The front of a diesel engine stands on two feet, each an angle folded from 10 mm S235. Two braces have to stiffen each foot.

- The foot is 200 mm wide. Its upright is 430 mm high, and its level leg reaches 180 mm from the engine's face. The inside bend radius is 12 mm.
- The engine backs the upright only from 225 mm above the foot's underside.
- A rubber mount carries the leg 120 mm from the engine's face, with an M16 bolt at mid-width. It may bear 700 kg, or 6.9 kN.
- Four M16 bolts hold the upright, 45 mm either side of its middle, 290 and 390 mm up. Their heads are 35 mm across and lie on the braces' side.
- The braces' mid-planes lie 85 mm either side of the middle.
- Steady vibration at 1,500 rpm, some oil.
- Yearly need: 800.

Without braces, the bare upright below the engine's pad would bend to 6,900 × 115 / (200 × 10² / 6) = 238 MPa. That is the yield of S235 before any vibration, so each foot gets a triangular plate at either side.

The plate is laser-cut from 10 mm S235, as thick as the foot it is welded to.

- **160 mm along the leg:** it runs 50 mm past the mount's bolt, so the load lies between its ends, and stops 10 mm short of the leg's edge.
- **400 mm up:** it passes both rows of engine bolts, so the bending reaches the engine through the braced part.
- **20 mm blunt ends:** a sharp point would burn away in welding.
- **16 mm corner cut:** it clears the foot's 12 mm bend.

At 10 mm thick, it leaves 17.5 mm beside the bolt heads for a socket.

CAD program (build123d, mm):

```python
"""Foot gusset. x runs out along the leg and y up the upright, from the foot's inner corner:
10 mm from the engine's face and 10 mm above the foot's underside."""

import math
from build123d import *

ADD = Mode.ADD


def corner_arc(a, b, c, radius):
    """Start, crown and end of the arc that rounds the corner b."""
    u, v = (b - a).normalized(), (c - b).normalized()
    half = math.radians(u.get_angle(v)) / 2
    back = radius * math.tan(half)
    return b - u * back, b + (v - u).normalized() * radius * (1 / math.cos(half) - 1), b + v * back


def rounded_face(outline, plane):
    """A face inside the corners (u, v) of a plane; a third number rounds that corner."""
    points = [plane.from_local_coords(tuple(p[:2])) for p in outline]
    corners = [corner_arc(points[k - 1], points[k], points[(k + 1) % len(points)], *p[2:]) if p[2:] else [points[k]] for k, p in enumerate(outline)]
    edges = []
    for this, following in zip(corners, corners[1:] + corners[:1]):
        edges += [*([Edge.make_three_point_arc(*this)] if this[1:] else []), Edge.make_line(this[-1], following[0])]
    return Face(Wire(edges))


def prism(outline, z0, z1, mode=ADD, plane=Plane.XY):
    add(Solid.extrude(rounded_face(outline, plane.offset(z0)), plane.z_dir * (z1 - z0)), mode=mode)


FOOT_T = 10
GUSSET_W = 160
GUSSET_H = 400
GUSSET_TOE = 20
GUSSET_SNIPE = 16

with BuildPart() as p:
    prism([(GUSSET_SNIPE, 0), (GUSSET_W, 0), (GUSSET_W, GUSSET_TOE), (GUSSET_TOE, GUSSET_H), (0, GUSSET_H), (0, GUSSET_SNIPE)], -FOOT_T / 2, FOOT_T / 2)

result = p.part
```
